- Job: hold and guide the hand-turned screw that presses a dolly's drive wheel on its rail, and give that screw a firm stop at both ends.
- Datum: the screw's vertical axis, at the height of two M6 bolts.
- The bolts come horizontally through a frame tube, 18 mm either side of the axis. The tube's face is 16 mm in front of the axis and reaches 17.5 mm above and below the bolts.
- The screw is stainless, M10 × 1.5, and moves 6 mm in four turns.
- Its collar, 22 mm across, must stop with its top face 3.5 mm below datum.
- A washer on its upper end, 15 mm across, must stop with its underside 7 mm above datum.
- The deck plate lies 17.5 mm above datum.
- A cross beam of the deck stands 19 mm behind the axis, from 7.5 mm below datum up to the deck plate.
- Load: 172 N upward along the screw, rising to 224 N when the wheel rides up to the end of its travel. Turned by hand many times a day, in dust.
- 200 a year.

A stainless screw that is turned daily may gall in a stainless or aluminium thread, so the seat is free-cutting brass and needs no separate nut. It is milled from bar as a 60 × 32 × 22 mm block. The 32 mm depth puts the screw's axis 16 mm from the tube, and the top stays 3 mm below the deck plate.

Both stops are cut into the block. A pocket from below, 23.5 mm across and 4 mm deep, takes the collar. A counterbore from above, 16 mm across and 7.5 mm deep, takes the washer. Between them remain 10.5 mm of M10 thread, about one diameter, which is ample for 224 N. Pocket and thread are cut in one set-up so that the collar lands square.

The spring force acts 16 mm from the tube, a moment of only 3.6 N m at most. Two M6 threads, 17 mm deep in the front face, carry it.

The part in FreeCAD (millimetres):

```python
"""Spring seat. The origin is on the screw's axis at the block's underside, 7.5 mm below datum; the tube is toward -y."""

import FreeCAD as App
import Part
from FreeCAD import Vector

PITCH = {2.5: 0.45, 3: 0.5, 4: 0.7, 5: 0.8, 6: 1, 8: 1.25, 10: 1.5, 12: 1.75}  # metric coarse threads
FRAME_Z = 114
FRAME_H = 35
FRAME_MID = FRAME_Z + FRAME_H / 2
MOUNT_BOLTS = (-76, -52, 110, 146)  # the last two go into the spring seat
TAIL_X = 128
SEAT_W, SEAT_L, SEAT_H, SEAT_Z, SEAT_POCKET, SEAT_STOP = 60, 32, 22, 124, (23.5, 4), (16, 7.5)
SEAT_TAP = 17
NY = Vector(0, -1, 0)
PZ = Vector(0, 0, 1)
NZ = Vector(0, 0, -1)


def drilled(shape, at, z, d, deep, lead_in=0):
    inward = z * -1
    shape = shape.cut(Part.makeCylinder(d / 2, deep, at, inward))
    if lead_in:
        shape = shape.cut(Part.makeCone(d / 2 + lead_in, d / 2, lead_in, at, inward))
    return shape


def tap_drill(d):
    return 6.8 if d == 8 else 10.2 if d == 12 else d - PITCH[d]


def tap_hole_depth(d, deep):
    return deep + round(1.7 * PITCH[d] + 0.05, 1)


def tapped(shape, at, z, d, deep):
    shape = drilled(shape, at, z, d, deep)
    return drilled(shape, at, z, tap_drill(d), tap_hole_depth(d, deep))


seat = Part.makeBox(SEAT_W, SEAT_L, SEAT_H, Vector(-SEAT_W / 2, -SEAT_L / 2, 0))
seat = seat.makeFillet(2, [e for e in seat.Edges if e.BoundBox.ZLength > SEAT_H / 2])
seat = drilled(seat, Vector(0, 0, 0), NZ, *SEAT_POCKET, 0.5)
seat = drilled(seat, Vector(0, 0, 0), NZ, 10, SEAT_H)
seat = drilled(seat, Vector(0, 0, SEAT_H), PZ, *SEAT_STOP)
for x in MOUNT_BOLTS[2:]:
    seat = tapped(seat, Vector(x - TAIL_X, -SEAT_L / 2, FRAME_MID - SEAT_Z), NY, 6, SEAT_TAP)

result = seat
Part.show(result)
```
